We need the rear corner post for a tracked mower's frame, two per machine, 1,000 a year. Heights are from the ground.

The post is welded to the inside of a 3 mm side wall and stands from z 80 to z 228, where a 40 mm square cross tube lies on top of it, its end against the wall. A sill, 25 wide and 55 high with 2 mm walls, butts on the post's front face from z 80 to 135, with one side against the side wall. Keep the post within the cross tube's 40 mm in both directions.

When the mower spins on the spot, each track twists its side of the frame by about 80 N m, first one way and then the other. The sill brings that into the post's front face, thousands of times a year. Grass and water get everywhere.

Fatigue at the sill's end decides this post. The sill is 25 wide and the post 40, so the sill's inner side lands in the open middle of the face, 15 mm from the corner, and every turn bends that face in and out like a plate.

I use square tube 40 x 40 in S355, the same width as the cross tube, so the faces line up for welding. The wall is 4 mm: plate bending stress falls with the square of thickness, so the face sees about a quarter of what a 2 mm wall would.

The outer corners have a radius of 8. Against the flat side wall they leave a flare that holds the weld. The post is sawn square to 148 mm and has no holes or notches, which would only start cracks.

CAD program (build123d, mm):

```python
"""Upright, along z. Here z = 0 is its lower end, 80 above the ground."""

from build123d import *

BEAM_TOP = 135
TUBE_WALL = 2
REAR_TUBE = 40  # square, the cross tube and this post alike
UPRIGHT_WALL = 4  # EN 10219 tube, heavier than the rest, for the narrower sill butts on its face
SILL_H = 55
BOX_BOTTOM = 268  # the cross tube's top, from the ground
SILL_BOTTOM = BEAM_TOP - SILL_H
UPRIGHT_L = BOX_BOTTOM - REAR_TUBE - SILL_BOTTOM


def box_section(w, h, wall=TUBE_WALL):
    with BuildSketch() as section:
        RectangleRounded(w, h, 2 * wall)
        RectangleRounded(w - 2 * wall, h - 2 * wall, wall, mode=Mode.SUBTRACT)
    return section.sketch


with BuildPart() as tube:
    extrude(box_section(REAR_TUBE, REAR_TUBE, UPRIGHT_WALL), amount=UPRIGHT_L)

result = tube.part
```
